Needed: 6,000 cranks a year, each turning a breaker's drive shaft from a hardened 6 mm follower pin that runs in a moving groove. The shaft's end is 9.9 in diameter with two flats 7.9 apart; the pin stands 18 from its axis, on a line 8.4° clockwise from the flats' normal, and is fixed in the crank. That is seen from the pin's side in half of the cranks and from the other side in the rest, as the two breakers' drives are mirror images. Up to 200 N acts on the pin, 5.4 mm from the crank's near face. Crank, shaft end and clip share an 8 mm gap between a fixed wall and the groove's plate.

The torque is 200 N x 18 mm = 3.6 N m, and it all passes through two short flats. With a couple arm of about 4 mm that is 900 N on 3 x 4 mm of each flat, or 75 MPa. Mild steel 4 mm thick takes it, and the thickness also gives the pressed pin a good seat. In the 8 mm gap it leaves room for the shaft's clip.

The shape is a flat link, so it is pierced and blanked. Both the shaft's hole, 10 with flats 8 apart, and the outline come from the tool, which fixes the 8.4° for every piece. The pin's hole is pierced small and reamed to 5.98, so that the 6 mm pin holds by its press fit. One blank serves both hands: half get their pin from one face, half from the other.

Round ends of 18 and 14 diameter leave 4 mm of metal round both holes, and straight tangents join them.

The part in OpenSCAD (millimetres):

```openscad
// Crank.

$fn = 96;

// How far the drive shaft stands from its middle position when the breaker's handle, which an arm on the shaft moves, leans by that angle.
function swing_angle(handle) =
    handle + asin((SWING_Z - HANDLE_AT[1]) * sin(handle) / SWING_R);

UNDER = 0.02;  // a pressed dowel's hole is reamed so much under its size
HANDLE_AT = [0, 56];
HANDLE_THROW = 21;
SWING_Z = 110;
SWING_R = 42;
SWING_THROW = swing_angle(HANDLE_THROW);
JOURNAL = 10;
JOURNAL_FLATS = 8;
CRANK_R = 18;
CRANK_T = 4;
CRANK_OFF = 40;  // the crank's angle from the groove's line of travel with the breaker off, far from its dead centre
FOLLOWER_D = 6;

hub = JOURNAL / 2 + 4;
eye = FOLLOWER_D / 2 + 4;

// A round section with two flats.
module flats(diameter, width, angle = 0) {
    rotate(angle)
        intersection() {
            circle(d = diameter);
            square([width, diameter], center = true);
        }
}

module crank() {
    linear_extrude(height = CRANK_T, center = true)
        difference() {
            hull() {
                circle(r = hub);
                translate([CRANK_R, 0]) circle(r = eye);
            }
            flats(JOURNAL, JOURNAL_FLATS, SWING_THROW - CRANK_OFF);
            translate([CRANK_R, 0]) circle(d = FOLLOWER_D - UNDER);
        }
}

crank();
```
